Two spray nozzles of a washing station are carried by thin-walled painted steel: one by a 50 mm square post, the other by a sheet housing. Each needs a firm seat to screw to.

- Both walls are 3 mm thick. The post's corners have a 5 mm radius, which leaves a flat 40 mm wide.
- The nozzle's block is 45 mm high, from 25 below to 20 above its axis. Two M5 x 50 screws pass through it, 14 mm above and below that axis; 5 mm of each stands out at the back.
- The wall behind must not be pierced, as water would get in.
- The jet pushes back with up to 25 N, through a point 23 mm in front of the block's back and 29 mm to one side.
- Coated together with post or housing.
- 40 a year.

M5 in a 3 mm wall would have under four turns of thread, and would open the wall to water. A welded pad solves both.

It is 6 mm thick. The screws reach 5 mm into it and stop short of the wall. The jet's moment is at most 25 N × 37 mm = 0.9 N m and puts only some tens of newtons on each screw, so 5 mm of thread in steel is ample.

The pad is 30 mm wide, which leaves 5 mm of flat on each side of the post for the weld. At 56 mm high it stands out past the block at top and bottom. The corners are rounded by 5 mm so the weld can run round them.

It is S235, like the parts it joins, laser-cut, then drilled and tapped in a jig. The two M5 holes go right through.

The part in FreeCAD (millimetres):

```python
"""Nozzle pad."""

import FreeCAD as App
import Part
from FreeCAD import Vector

Z = Vector(0, 0, 1)
M5 = 5  # threads stand at their major diameter

PAD = (30, 56, 6)
SWIVEL_SCREW = 14
PAD_HOLES = [Vector(0, s * SWIVEL_SCREW, PAD[2]) for s in (-1, 1)]


def drill(shape, holes):
    """Tapped holes through the pad, from its top face down."""
    for at in holes:
        shape = shape.cut(Part.makeCylinder(M5 / 2, PAD[2] + 2, at + Z, -Z))
    return shape


part = Part.makeBox(PAD[0], PAD[1], PAD[2], Vector(-PAD[0] / 2, -PAD[1] / 2, 0))
part = part.makeFillet(5, [e for e in part.Edges if e.BoundBox.ZLength > PAD[2] / 2])
part = drill(part, PAD_HOLES)

result = part
Part.show(result)
```
